- The attendant moves this lever to free a wheelchair's braked wheel. It should be easy to see and find.
- Shaft: 7.95 mm, with two flats 6.0 mm apart over its last 2.3 mm, then a shoulder. An M4 button-head screw holds the lever on.
- Depth: between the shoulder and the frame's bracket there are 5.8 mm, and the screw's head needs 2.2 of them.
- Stops: a notch round the shaft. Its flanks are straight lines at +25° and −25°, each 7.45 mm from the pivot, and end about 10 mm out.
- Bracket: its edge lies 9.5 mm from the pivot, so the hand must reach the lever beyond it.
- Effort: the shaft takes 0.9 N m to turn; the hand should give less than 20 N.
- Abuse: 60 N in the direction of swing, against a stop.
- Outdoors. Yearly need: 6,000.

A flat lever fits the shallow space, so this is one blank of 2.5 mm S355, stamped and powder-coated red. It stands 0.2 mm above the shaft's end, so the screw clamps it, and the screw's head still lies below the bracket.

The paddle's centre is 60 mm from the pivot: 0.9 N m / 60 mm = 15 N. Its end has a 10 mm radius for a thumb or finger.

Round the shaft the radius is 7 mm, which clears the notch by 0.45 mm. From there the sides widen gently toward the paddle, so they meet the flanks 9 to 10 mm out, where the stop has the most leverage. A push of 60 N then bends the section there with 60 × 51 mm over 92 mm³, or 33 MPa.

The hole follows the shaft, 8.2 mm round and 6.1 mm across its flats, with 0.4 mm corner radii for the punch. A silicone plug keeps it bare while the lever is coated: 0.06 to 0.1 mm of powder on each flat would leave only 5.90 to 5.98 mm, and the shaft's 6.0 mm wouldn't go in. The bare steel gets a film of grease against rust before the lever goes on.

CAD program (FreeCAD, mm):

```python
"""Release lever."""

import FreeCAD as App
import Part
from FreeCAD import Vector
from math import acos, cos, degrees, radians, sin, sqrt

LEVER_LENGTH = 60
LEVER_THICK = 2.5
LEVER_HUB_R = 7
LEVER_END_R = 10
RELEASE_D = 8
RELEASE_FLATS = 6


def polar(r, angle):
    return (r * cos(radians(angle)), r * sin(radians(angle)))


def link(r0, r1, length):
    """The outline round a circle of r0 at the origin and one of r1 along x."""
    angle = degrees(acos((r0 - r1) / length))
    (x0, y0), (x1, y1) = polar(r0, angle), polar(r1, angle)
    a, b = Vector(x0, y0, 0), Vector(x0, -y0, 0)
    c, d = Vector(length + x1, -y1, 0), Vector(length + x1, y1, 0)
    return Part.Face(Part.Wire([
        Part.Arc(a, Vector(-r0, 0, 0), b).toShape(),
        Part.makeLine(b, c),
        Part.Arc(c, Vector(length + r1, 0, 0), d).toShape(),
        Part.makeLine(d, a),
    ]))


def lever_hole():
    """It has 0.1 of play on the shaft's flats, so it is plugged while the lever is coated."""
    r = RELEASE_D / 2 + 0.1
    y = (RELEASE_FLATS + 0.1) / 2
    x = sqrt(r**2 - y**2)
    a, b = Vector(x, -y, 0), Vector(x, y, 0)
    c, d = Vector(-x, y, 0), Vector(-x, -y, 0)
    profile = Part.Face(Part.Wire([
        Part.Arc(a, Vector(r, 0, 0), b).toShape(),
        Part.makeLine(b, c),
        Part.Arc(c, Vector(-r, 0, 0), d).toShape(),
        Part.makeLine(d, a),
    ]))
    hole = profile.extrude(Vector(0, 0, LEVER_THICK))
    corners = [e for e in hole.Edges if abs(e.Vertexes[0].Z - e.Vertexes[-1].Z) > LEVER_THICK / 2]
    return hole.makeFillet(0.4, corners)


lever = link(LEVER_HUB_R, LEVER_END_R, LEVER_LENGTH).extrude(Vector(0, 0, LEVER_THICK))
lever = lever.cut(lever_hole())

result = lever
Part.show(result)
```
